When a robot overruns its turning range, a peg on its rotating ring meets a sliding stop on the base. Design the peg. Distances are outward from the turning axis.
- Seat on the ring: an upright flat at 228 mm, about 143 mm wide, from −32 to +27 mm in height. The ring may be drilled there, but not through: its wall is 30 mm thick in the middle and 37 at 54 mm to either side, and a bearing lies behind it.
- The stop's upright faces lie between 268 and 296 mm, from −9 to +10 mm in height. The peg must touch them only there, from either side.
- As the stop slides away it is pushed by its outer corner. The worst force is 180 kN sideways, up to 309 mm from the axis.
- Nothing may reach beyond 320 mm, where the sides of a sheet-metal guard begin. Its lid covers the peg's path from 242 mm outward, at +28 mm in height, and the stop's guide plate lies under the path, at −36 mm.
- A crash must not bend the peg.
- One per robot, 300 a year.

The force acts 81 mm outside the seat, so both the peg's root and its hold on the ring matter.

A round peg with its axis at height 0 touches the upright faces at its widest point. It is 50 mm thick and ends at 314 mm. A 3 mm cone eases its root. Just above the cone the lever is 52 mm, and the stress is 180 kN × 52 / 12 270 mm³ = 760 MPa. 42CrMo4 at 40 HRC yields at about 1100.

The flange is 26 mm thick, turned to 144 mm and milled to two flats 52 mm apart to fit the seat. Two M16 screws stand 108 mm apart in the direction of the force. The flange tips about its far end, 126 mm from the loaded screw, which pulls it with 180 × 81 / 126 = 116 kN. Grade 12.9 bears 152.

A spigot of 40 mm, 18 long, enters the ring and takes the shear with 143 MPa, so the screws needn't.

The model, in CadQuery:

```python
"""Stop peg. Its origin is on the seat, 228 mm from the turning axis, at height 0; z points outward and x up."""

import cadquery as cq

CLEARANCE = {3: 3.4, 4: 4.5, 5: 5.5, 6: 6.6, 8: 9, 10: 11, 12: 13.5, 16: 17.5}
COUNTERBORE = {5: 10, 6: 11, 8: 15, 10: 18, 12: 20, 16: 26}
LEAD_IN = 0.8
WIDE_PLAY = 0.16
PEG = 50
PEG_REACH = 314
PEG_SEAT = 228
PEG_FLANGE, PEG_SCREWS, PEG_SPIGOT, PEG_ROOT = (144, 52, 26), 108, (40, 18), 3  # length, height, thickness; between its two screws; diameter, length; the cone at the peg's root

SPIGOT_R = (PEG_SPIGOT[0] - WIDE_PLAY) / 2
FLANGE_R = PEG_FLANGE[0] / 2

# corners (radius, z) of the turned contour
PEG_SHAPE = [
    (0, -PEG_SPIGOT[1]),
    (SPIGOT_R - LEAD_IN, -PEG_SPIGOT[1]),
    (SPIGOT_R, -PEG_SPIGOT[1] + LEAD_IN),
    (SPIGOT_R, 0),
    (FLANGE_R - LEAD_IN, 0),
    (FLANGE_R, LEAD_IN),
    (FLANGE_R, PEG_FLANGE[2] - LEAD_IN),
    (FLANGE_R - LEAD_IN, PEG_FLANGE[2]),
    (PEG / 2 + PEG_ROOT, PEG_FLANGE[2]),
    (PEG / 2, PEG_FLANGE[2] + PEG_ROOT),
    (PEG / 2, PEG_REACH - PEG_SEAT - 5),
    (PEG / 2 - 5, PEG_REACH - PEG_SEAT),
    (0, PEG_REACH - PEG_SEAT),
]
PEG_HOLES = [(0, PEG_SCREWS / 2), (0, -PEG_SCREWS / 2)]

peg = (
    cq.Workplane("XZ")
    .polyline(PEG_SHAPE)
    .close()
    .revolve(360, (0, 0), (0, 1))
    .intersect(cq.Workplane("XY").box(PEG_FLANGE[1], 2 * PEG_FLANGE[0], 2 * PEG_REACH))
)

# counterbores and screws
peg = (
    peg.copyWorkplane(cq.Workplane("XY", origin=(0, 0, PEG_FLANGE[2])))
    .pushPoints(PEG_HOLES)
    .cboreHole(CLEARANCE[16], COUNTERBORE[16], 16)
)

result = peg
```
